A small worm gear motor has to be carried on the right side of a torch lifter, its shaft in line with the lifter's pinion. Measured from that axis as (toward the back, up), the gearbox has M3 threads 5 mm deep at (±9, −8) and (±9, 25), and the lifter has M4 threads at (−24, 25), (−24, −8) and (7, −21). The pinion's 13 mm hub fits over the motor shaft, and its two set screws, 8 mm from the gearbox face and pointing back and down, must be reachable with everything assembled. The stalled motor gives about 1 N m; the yearly need is 300.

The two screw patterns overlap, so a plain plate between gearbox and lifter joins them: 48 x 62 mm, milled from 6061 and anodised black.

The set screws fix its thickness. They lie 8 mm from the gearbox, and at 12 mm thick the plate surrounds them, with their axes 4 mm from the lifter. Two 3.5 mm holes, drilled in from the back edge and the lower edge, lead a key straight to them and leave 2.25 mm of metal toward the lifter. The lower one passes the nearest flange screw with 3 mm of metal between.

The motor's screws go in from the lifter's side, so their heads are sunk 4 mm to lie below the face. The remaining 8 mm let an M3 x 12 reach 4 mm into the gearbox without touching bottom.

The centre bore is 15 mm, 1 mm clear of the hub all round. Split over three flange screws 33 to 55 mm apart, 1 N m is only about 16 N on the most loaded one.

CAD program (OpenSCAD, mm):

```openscad
/* Motor flange, drawn flat with the pinion's axis at the origin: x points to the back, y up, and z from the lifter's face (0) to the gearbox (12).
LEFT, BACK and UP below are the drawing's -x, y and z, not the machine's. */

$fn = 96;

FLANGE_T = 12;
FLANGE_BORE = 15;
FLANGE_BOX = [[-31, -28], [17, 34]];  // opposite corners (toward the back, up), from the pinion's axis
FLANGE_SCREWS = [[-24, 25], [-24, -8], [7, -21]];
MOTOR_SCREWS = [for (y = [-9, 9], z = [-8, 25]) [y, z]];  // M3 holes of the 46 x 32 worm gear motor
GRUB_AT = 8;  // set screws, from the motor's face
// rotations that point a hole's z axis each way
UP = [0, 0, 0];
LEFT = [0, -90, 0];
BACK = [-90, 0, 0];
CLEAR_M3 = 3.4;
CLEAR_M4 = 4.5;
FLANGE_SIZE = FLANGE_BOX[1] - FLANGE_BOX[0];
CORNER_R = 4;
eps = 0.5;

// A hole of diameter d, drilled from the face at "at" to the given depth.
module bore(at, along, d, depth) {
    translate(at)
        rotate(along)
            translate([0, 0, -eps])
                cylinder(d = d, h = depth + eps);
}

module flange_face_holes() {
    bore([0, 0, 0], UP, FLANGE_BORE, FLANGE_T + eps);
    for (p = MOTOR_SCREWS) {
        bore([p.x, p.y, 0], UP, CLEAR_M3, FLANGE_T + eps);
        bore([p.x, p.y, 0], UP, 6, 4);
    }
    for (p = FLANGE_SCREWS)
        bore([p.x, p.y, 0], UP, CLEAR_M4, FLANGE_T + eps);
}

// a key reaches the set screws through these
module flange_key_holes() {
    bore([FLANGE_BOX[1].x, 0, FLANGE_T - GRUB_AT], LEFT, 3.5, FLANGE_BOX[1].x - 4);
    bore([0, FLANGE_BOX[0].y, FLANGE_T - GRUB_AT], BACK, 3.5, -FLANGE_BOX[0].y - 4);
}

module flange() {
    difference() {
        linear_extrude(height = FLANGE_T)
            translate(FLANGE_BOX[0])
                offset(r = CORNER_R)
                    offset(delta = -CORNER_R)
                        square(FLANGE_SIZE);
        flange_face_holes();
        flange_key_holes();
    }
}

flange();
```
